Under each foot of a walking trainer lies a metal foot plate. It needs a tread that grips hospital floors and softens the step.

Datum: the point under the middle of the ankle.
- The plate reaches 65 mm back and 178 mm forward, and from 21 to 127 mm inboard. Corners: R40 inboard, R50 at the outer toe.
- A tab runs 20 mm outboard, from 36 mm ahead to 36 mm behind. From there the heel's edge slants to 31 mm inboard. Corners: R8 where the tab's front edge meets the plate, R4 at the tab's outer end, R20 at the outer heel.
- Four M6 button heads stand out below the plate at ±22 mm along and ±11 mm across. They are 10.5 mm wide and 3.3 mm high, must not touch the floor, and must stay accessible.
- The patient's full weight, 1,000 N, may rest on one foot.
- At most 6 mm thick, so that the longest leg still swings clear.
- Left and right feet are mirror images. 200 a year.

Rubber gives the grip. The screw heads set the thickness: they stand out 3.3 mm, so a 4 mm sheet keeps them 0.7 mm off the floor and stays under the limit of 6 mm. A 3 mm sheet would let them scratch.

The sole takes the plate's whole outline, tab included, so no metal edge meets the floor. Four 13 mm holes leave 1.25 mm round each head, enough to get at the screws with the sole in place.

Both faces are flat and alike, so one cut shape turned over serves the other foot. Laser cutting from sheet needs no tool, and a moulded tread would not pay at 200 a year. The sole is glued to the plate over its full area, which keeps the edges from lifting and lets a worn one be replaced. Grip on wet floors is to be tested.

CAD program (FreeCAD, mm):

```python
"""Sole. x runs back, y up and z outboard; the origin lies under the middle of the ankle, halfway through the sheet."""

import math
import FreeCAD as App
import Part
from FreeCAD import Vector

FORK_HALF = 20
SOLE_T = 4
HEEL = 65
TOE = -178
FOOT_SIDES = (-21, -127)
FORK_BOLTS = [(x, z) for x in (-22, 22) for z in (-11, 11)]


def corner(before, at, after):
    """Start, middle and end of the arc that rounds a corner."""
    a, p, b = (Vector(q[0], -SOLE_T / 2, q[1]) for q in (before, at, after))
    coming, going, r = (p - a).normalize(), (b - p).normalize(), at[2]
    turn = coming.getAngle(going)
    reach = r * math.tan(turn / 2)
    middle = p + (going - coming).normalize() * (r / math.cos(turn / 2) - r)
    return p - coming * reach, middle, p + going * reach


def outline(points):
    """The face inside corners (x, z, radius), on the underside of the sheet."""
    arcs = [corner(points[k - 1], p, points[(k + 1) % len(points)]) for k, p in enumerate(points)]
    edges = []
    for last, (start, middle, end) in zip(arcs[-1:] + arcs, arcs):
        edges.append(Part.LineSegment(last[2], start).toShape())
        edges.append(Part.Arc(start, middle, end).toShape())
    return Part.Face(Part.Wire(edges))


outer, inner = FOOT_SIDES
foot_outline = [
    (HEEL, inner, 40),
    (TOE, inner, 40),
    (TOE, outer, 50),
    (-36, outer, 8),
    (-36, FORK_HALF, 4),
    (36, FORK_HALF, 4),
    (HEEL, outer - 10, 20),
]

sole = outline(foot_outline).extrude(Vector(0, SOLE_T, 0))
holes = [
    Part.makeCylinder(13 / 2, SOLE_T + 2, Vector(x, -SOLE_T / 2 - 1, z), Vector(0, 1, 0))
    for x, z in FORK_BOLTS
]

result = sole.cut(holes)
Part.show(result)
```
